A sensor arch on a driverless truck has two hollow posts. This piece closes the rear of one post and lets a light strip shine out. Datum: z from the floor, x from the truck's middle.

- The post's two cheeks leave a gap from x 353 to 492. Their rear edges follow an arc of R2,320 that bulges to the rear, from z 1,574 to z 2,705, leaning 505 mm forward over that height.
- The deck's top is at z 1,574 and the roof plate's underside at z 2,700.
- A flexible LED strip, 14 wide, 4 thick and 966 long, lies on the post's centre line between z 1,813 and 2,670. A 26 mm wide lens covers it from outside, 997 mm long, from z 1,798 to 2,682.

The post carries only light sensors. Both posts take the same piece: 120 a year.

The cheeks already give the post its curve, so this piece needs only to fill the gap and follow them. I laser-cut a strip of 3 mm S235 flat, with its slot, and roll it to R2,320 on the outside. It is 139 mm wide, the full gap, and about 1,247 mm long round the arc. Welded to both cheeks, it closes the post's rear and holds them apart.

The lower end starts 0.6 mm above the deck on the outside and about 0.15 mm on the inside, so the strip does not ride on it before welding.

The light slot is 16 mm wide, 1 mm more than the LED strip on each side. It ends 12 mm inside each end of the lens, and the lens overlaps it by 5 mm along both sides. That leaves a steel border to bond the lens to.

The slot is central, so one piece serves both posts.

CAD program (FreeCAD, mm):

```python
"""Post back."""

import math
import FreeCAD as App
import Part
from FreeCAD import Vector


def arc_through(low, high, radius):
    """Centre (y, z) and radius of an arc that bulges to the rear."""
    chord = math.dist(low, high)
    rise = math.sqrt(radius**2 - chord**2 / 4) / chord
    return (low[0] + high[0]) / 2 + rise * (high[1] - low[1]), (low[1] + high[1]) / 2 - rise * (high[0] - low[0]), radius


def y_on(arc, z, inset=0):
    return arc[0] - math.sqrt((arc[2] - inset) ** 2 - (z - arc[1]) ** 2)


def slope_on(arc, z):
    return math.asin((z - arc[1]) / arc[2])


def run_on(arc, z0, z1):
    return arc[2] * (slope_on(arc, z1) - slope_on(arc, z0))


def both(v):
    return -v, v


HALF, SIDE_T = 500, 8
INSIDE = HALF - SIDE_T
DECK = 1574
TOP = 2705
REAR_R, CROWN_Z = 5000, 1160
REAR = (REAR_R, CROWN_Z, REAR_R)
POST_W = 150
POST_T = 3
ROOF_T = 5
POST_IN, ROOF_Z = HALF - POST_W, TOP - ROOF_T
POST_X = (POST_IN + POST_T + INSIDE) / 2
POST_REAR = arc_through((y_on(REAR, DECK), DECK), (522, TOP), 2320)
REAR_STRIP_Z = (DECK + 0.6, ROOF_Z)
LED_SLOT = 16
LENS_LAP = 12
ARCH_LIGHT_Z = (1798, 2682)


def roll(radius, run, ys, zs):
    """A band of rolled sheet. It leaves the origin along x and curls up; run is measured on its outside."""
    centre, axis = Vector(0, 0, radius), Vector(0, -1, 0)
    corners = [(ys[0], zs[0]), (ys[1], zs[0]), (ys[1], zs[1]), (ys[0], zs[1]), (ys[0], zs[0])]
    section = Part.Face(Part.makePolygon([Vector(0, y, z) for y, z in corners]))
    section.rotate(centre, axis, math.degrees(run[0] / radius))
    return section.revolve(centre, axis, math.degrees((run[1] - run[0]) / radius))


def make_post_back():
    """Drawn lying on its outside: from the origin at its lower end, x runs up the post, y across it (the truck's x) and z into it."""
    start, end = (run_on(POST_REAR, REAR_STRIP_Z[0], z) for z in ARCH_LIGHT_Z)
    strip = roll(POST_REAR[2], (0, run_on(POST_REAR, *REAR_STRIP_Z)), both(INSIDE - POST_X), (0, POST_T))
    slot = roll(POST_REAR[2], (start + LENS_LAP, end - LENS_LAP), both(LED_SLOT / 2), (-1, POST_T + 1))
    return strip.cut(slot)


result = make_post_back()
Part.show(result)
```
